- Lies under the outer earth connection of a motor and keeps the copper earth wire from touching the aluminium casing, since the pair corrodes in the wet.
- Datum: the point midway between the two screws, on the flat, bare seat on the casing, which is about 24 mm wide and 14 mm high.
- Two M4 screws, 7.5 mm to each side of the datum, clamp a strap 24 x 9 mm on top.
- The wire, 4 mm², runs upright between the screws, pressed down by the strap.
- Fault current has to pass through to the casing.
- The screws leave 1 mm at most for this piece.
- Exposed to solvent and wash water.
- One per motor, 1,500 a year.

The piece has to part two metals yet still conduct, so it must be a metal that copper and aluminium both tolerate better than each other. Stainless 304 does that and needs no coating that a clamped wire could break.

Its poor conductivity doesn't matter at this thickness. Through 0.5 mm, over 18 mm² of contact, the resistance is 0.72e-6 x 0.0005 / 18e-6 = 0.02 mΩ.

The outline matches the strap, 24 x 9 mm, so the wire can't reach the casing anywhere under the clamp. Two 4.5 mm holes, 15 mm apart, let the M4 screws hold it in place and stop it turning.

It is laser cut from sheet and tumbled, which takes off the burr that would otherwise hold it off its seat. At 1,500 a year a stamping tool isn't worth having. The corners are rounded to 2 mm.

The model, in build123d:

```python
"""Earth underlay. It keeps the copper wire off the aluminium."""

from build123d import *

CLEAR = {3: 3.4, 4: 4.5, 5: 5.5, 6: 6.6}
CORNER_R = 2
STRAP_PITCH = 15
STRAP_W = 9
UNDERLAY_T = 0.5


def strap_outline():
    with BuildSketch() as outline:
        RectangleRounded(STRAP_PITCH + STRAP_W, STRAP_W, CORNER_R)
        with GridLocations(STRAP_PITCH, 0, 2, 1):
            Circle(CLEAR[4] / 2, mode=Mode.SUBTRACT)
    return outline.sketch


with BuildPart() as underlay:
    extrude(strap_outline(), UNDERLAY_T)

result = underlay.part
```
